This gear drives the last axis of a spray robot's wrist, with up to 84 N m both ways at 90 rpm in grease, and also clamps a bearing on the sleeve that it turns. Distances run back from that bearing's inner ring (Ø50 to Ø55): the Ø50.01 sleeve ends at 11.7 mm, with eight M3 threads, 9 mm deep, and two 3 mm pins, 4 mm proud, on a Ø43 circle, the pins midway between threads; the pinion (20 teeth, module 1.25, 20°) runs from 12 to 24 mm, 53.75 mm off centre. A neighbouring wheel leaves a Ø63 bore and ends at 10 mm, the case is Ø87 inside with its floor at 26 mm, a still Ø35.6 tube passes through, and 300 are needed a year.

The centre distance and the pinion call for 66 teeth. Their tips reach Ø85, 1 mm inside the case, and they are 12 mm wide. The tooth force of 84 / 0.041 = 2 kN gives about 300 MPa at the root, which calls for case-hardened 16MnCr5.

A tapered collar reaches forward through the neighbour's bore and presses on the bearing's inner ring. Its Ø50.03 pilot centres the wheel on the sleeve. The pilot's floor lies at 12 mm, 0.3 mm beyond the sleeve's end, so the screws' force goes into the bearing.

Friction of eight M3 screws wouldn't hold 84 N m, so the two pins carry it in blind holes. The heads lie in a 4 mm recess, clear of the case. Turned, drilled, hobbed and hardened; pilot and pin holes are ground last.

The part in CadQuery (millimetres):

```python
"""J6 wheel. z runs forward from the crossing of the wrist's first two axes; the back of the bearing's inner ring, from which the brief measures back, lies at z = -104."""

import math
import cadquery as cq

CLOSE_PLAY = 0.02  # at the motors' shafts, and at the wrist's bearing seats and pilots, which set its gears' centres (H6/g5)
RING_GRIP = 0.012
EDGE = 0.4  # turned edges
SCREW_CLEAR = 3.4
SPUR_MODULE, SPUR_W = 1.25, 12
TEETH = 66
PRESSURE_ANGLE = 20
SPUR_BACKLASH = 0.07
WHEEL6_BORE = 36.6
BEARING_BORE, BEARING_Z = 50, -104
LEDGE = 2.5
WHEEL6_PCD = 43


def mirrored(points):
    """The same places, seen from the other side."""
    return [(x, -y) for x, y in points]


def gap_side(module, teeth, r, backlash):
    """A point at radius r on the involute flank of the gap that lies on +x."""
    pitch, pressure = module * teeth / 2, math.radians(PRESSURE_ANGLE)
    roll = math.acos(min(pitch * math.cos(pressure) / r, 1))
    angle = (math.pi * module / 4 + backlash / 2) / pitch - math.tan(pressure) + pressure + math.tan(roll) - roll
    return r * math.cos(angle), r * math.sin(angle)


WHEEL_R = SPUR_MODULE * (TEETH + 2) / 2
z0, z1 = -128, -128 + SPUR_W
WHEEL_SEAT = z0 + 4
DOWEL_D, DOWEL_DEEP = 3, 4.5  # they carry the torque, shut in between blind holes in sleeve and wheel

bore = WHEEL6_BORE / 2
recess = WHEEL6_PCD / 2 + 4
pilot = (BEARING_BORE + RING_GRIP + CLOSE_PLAY) / 2

# The turned blank, with its square outer corners chamfered
wheel = (
    cq.Workplane("XZ")
    .polyline([
        (bore, WHEEL_SEAT + EDGE), (bore + EDGE, WHEEL_SEAT),
        (recess, WHEEL_SEAT),
        (recess, z0 + EDGE), (recess + EDGE, z0),
        (WHEEL_R - EDGE, z0), (WHEEL_R, z0 + EDGE),
        (WHEEL_R, z1 - EDGE), (WHEEL_R - EDGE, z1),
        (BEARING_BORE / 2 + 5, z1),
        (BEARING_BORE / 2 + LEDGE, BEARING_Z),
        (pilot + EDGE, BEARING_Z), (pilot, BEARING_Z - EDGE),
        (pilot, z1),
        (bore + EDGE, z1), (bore, z1 - EDGE),
    ])
    .close()
    .revolve(360, (0, 0, 0), (0, 1, 0))
)

# Screw and dowel holes
screws = (
    cq.Workplane("XY", origin=(0, 0, z1))
    .polarArray(WHEEL6_PCD / 2, 0, 360, 8)
    .circle(SCREW_CLEAR / 2)
    .extrude(WHEEL_SEAT - z1)
)
dowels = (
    cq.Workplane("XY", origin=(0, 0, z1))
    .polarArray(WHEEL6_PCD / 2, -22.5, 360, 2)
    .circle((DOWEL_D + CLOSE_PLAY) / 2)
    .extrude(-DOWEL_DEEP)
)
wheel = wheel.cut(screws).cut(dowels)

# Gaps between the teeth
root, tip = WHEEL_R - 2.25 * SPUR_MODULE, WHEEL_R + 0.1 * SPUR_MODULE
flank = [gap_side(SPUR_MODULE, TEETH, root + (tip - root) * k / 4, SPUR_BACKLASH) for k in range(5)]
other_flank = mirrored(flank)[::-1]
gap = (
    cq.Workplane("XY", origin=(0, 0, z0 - 1))
    .moveTo(*flank[0])
    .spline(flank[1:], includeCurrent=True)
    .lineTo(tip + SPUR_MODULE, 0)
    .lineTo(*other_flank[0])
    .spline(other_flank[1:], includeCurrent=True)
    .close()
    .extrude(SPUR_W + 2)
    .val()
)
gaps = cq.Compound.makeCompound(
    [gap.rotate(cq.Vector(0, 0, 0), cq.Vector(0, 0, 1), 360 * k / TEETH) for k in range(TEETH)]
)

result = wheel.cut(cq.Workplane(obj=gaps))
```
